Three of these per robot joint, nine per arm and 4,500 a year, hold an aluminium plate 18 mm above a motor's end shield and carry 10 W of heat between them from the plate down to the shield. They stand on a 96 mm circle, between a brake of 76 mm diameter and a housing wall of 112 mm inside diameter. An M3 screw comes up 7 mm from below, and the M3 stud of a post comes down 6 mm from above.

An ordinary hexagonal standoff would hold the plate, but heat asks for more section. The space between brake and housing is 18 mm wide, so a 12 mm round pillar fits with 4 mm to the brake and 2 mm to the wall.

In 6061, three of them have a resistance of 0.018 / (167 × 3 × 0.000106) = 0.34 K/W, or 3.4 K at 10 W. Steel, at about 50 W/m K, would cost over 11 K.

One M3 thread runs right through. Screw and stud take 13 of its 18 mm and can't meet, and the pillar has no wrong way up. It is turned from bar, with flat ends for good contact and a small chamfer on the rims.

CAD program (OpenSCAD, mm):

```openscad
// Large pillar. Thick and of aluminium, to carry heat from the plate down to the end shield.

$fn = 96;

post_m = 3;
pillar_l = 18;
edge = 0.3;
PILLAR_D = 12;
eps = 0.01;

module pillar_outline() {
    r = PILLAR_D / 2;
    rotate_extrude()
        polygon([
            [0, 0],
            [r - edge, 0],
            [r, edge],
            [r, pillar_l - edge],
            [r - edge, pillar_l],
            [0, pillar_l]
        ]);
}

module pillar_bores() {
    translate([0, 0, -eps])
        cylinder(d = post_m, h = pillar_l + 2 * eps);
}

difference() {
    pillar_outline();
    pillar_bores();
}
```
